This part closes the bottom of a tow tractor's battery bay and carries a 105 kg battery on two rubber pads, each 300 × 40 mm and lying across the bay. Measured rearward from the front wall's front face, the pads are centred at 81 and 271 mm; the 5 mm front and rear walls start at 0 and 363 mm, and the 8 mm side plates have their inner faces 220 mm from the centreline. All four stand on the part, as do two 25 mm edge tubes centred 277 mm out, from 0 to 223 mm; behind that they rise and bend outward, clear of the guards' nuts. From below come M8 bolts for the wheel guards, 243 and 269 mm out at 312 mm, and M6 screws for the body shell, about 242 mm out at 74 and 211 mm. The guards' front walls start at 335 mm and run outward from 230 mm out, just outside the side plates. It sees road spray; 100 are needed a year.

The battery's weight sets the thickness. Each pad brings 515 N, and half the floor, about 180 mm wide, spans the 440 mm between the side plates. That bends it with 37 Nm, or 37,300 / 750 mm³ = 50 MPa at 5 mm. At 3 mm it would see 138 MPa and sag more than four times as far.

I cut it by laser from S235, which welds well to the walls. Bare, it would rust in the road spray, so it is painted once the frame is welded. It stays flat, so the job is one outline and eight holes.

The plate is 566 mm wide, which puts 6 mm of it outside each edge tube's centre for the weld. At 329 mm it steps in to 454 mm and so stays 6 mm ahead of the guards' front walls and 3 mm beside them. Its front edge stands 13 mm ahead of the front wall, which leaves room for a fillet weld.

The four guard holes are 10.5 mm, to centre M8 weld nuts. The four shell holes are 8 mm for M6 screws, because a formed shell varies.

The model, in CadQuery:

```python
"""Floor. x runs across from the centreline and y rearward from the steering axis, so the front wall's front face is at y = 249.
The plate's underside is drawn at z = 0; the shell's heights count from the ground."""

from math import cos, radians, sin, tan
import cadquery as cq

WELD_NUT = (10.5, 14, 6.5)  # DIN 929 M8: hole, flats, height
SKIN, DRAFT, WAIST_Z = 4, 3, 470
PLAN = [(120, 48), (0, 68), (560, 26), (150, 16)]  # half plan at the waist, from the nose: (radius, turn) or (0, length)
BRACKET_REACH = 33
BRACKET_STEP = 44
FLANK_BRACKET_YS = (323, 460)
SHELL_HOLE = 8
THIN, PLATE = 5, 8
FLOOR_Z, FLOOR_X, FLOOR_FRONT = 110, 283, 236
SIDE_X = 220
MID_WALL_Y = 612
GUARD_YS = (584, 950)
GUARD_TAB_SCREWS = [(243, 561), (269, 561)]
SIDE_OUT = SIDE_X + PLATE


def both_sides(half):
    return [*half, *((-x, y) for x, y in half[::-1] if x)]


def growth(z):
    return (WAIST_Z - z) * tan(radians(DRAFT))


def flank_x(z):
    """The outside of the shell's straight flank at this height."""
    x, heading = 0, 0
    for radius, size in PLAN:
        if radius:
            x += radius * (sin(radians(heading + size)) - sin(radians(heading)))
            heading += size
        else:
            x += size * cos(radians(heading))
    return x + growth(z)


half = [(FLOOR_X, FLOOR_FRONT), (FLOOR_X, GUARD_YS[0] - 6), (SIDE_OUT - 1, GUARD_YS[0] - 6), (SIDE_OUT - 1, MID_WALL_Y + THIN)]
screw_x = round(flank_x(FLOOR_Z + BRACKET_STEP) - SKIN - BRACKET_REACH, 2)
screws = both_sides([(screw_x, y) for y in FLANK_BRACKET_YS])

floor = (
    cq.Workplane("XY")
    .polyline(both_sides(half))
    .close()
    .extrude(THIN)
    .edges("|Z")
    .fillet(4)
    .faces(">Z")
    .workplane(origin=(0, 0, 0))
    .pushPoints(screws)
    .hole(SHELL_HOLE)
    .faces(">Z")
    .workplane(origin=(0, 0, 0))
    .pushPoints(both_sides(GUARD_TAB_SCREWS))
    .hole(WELD_NUT[0])
)

result = floor
```
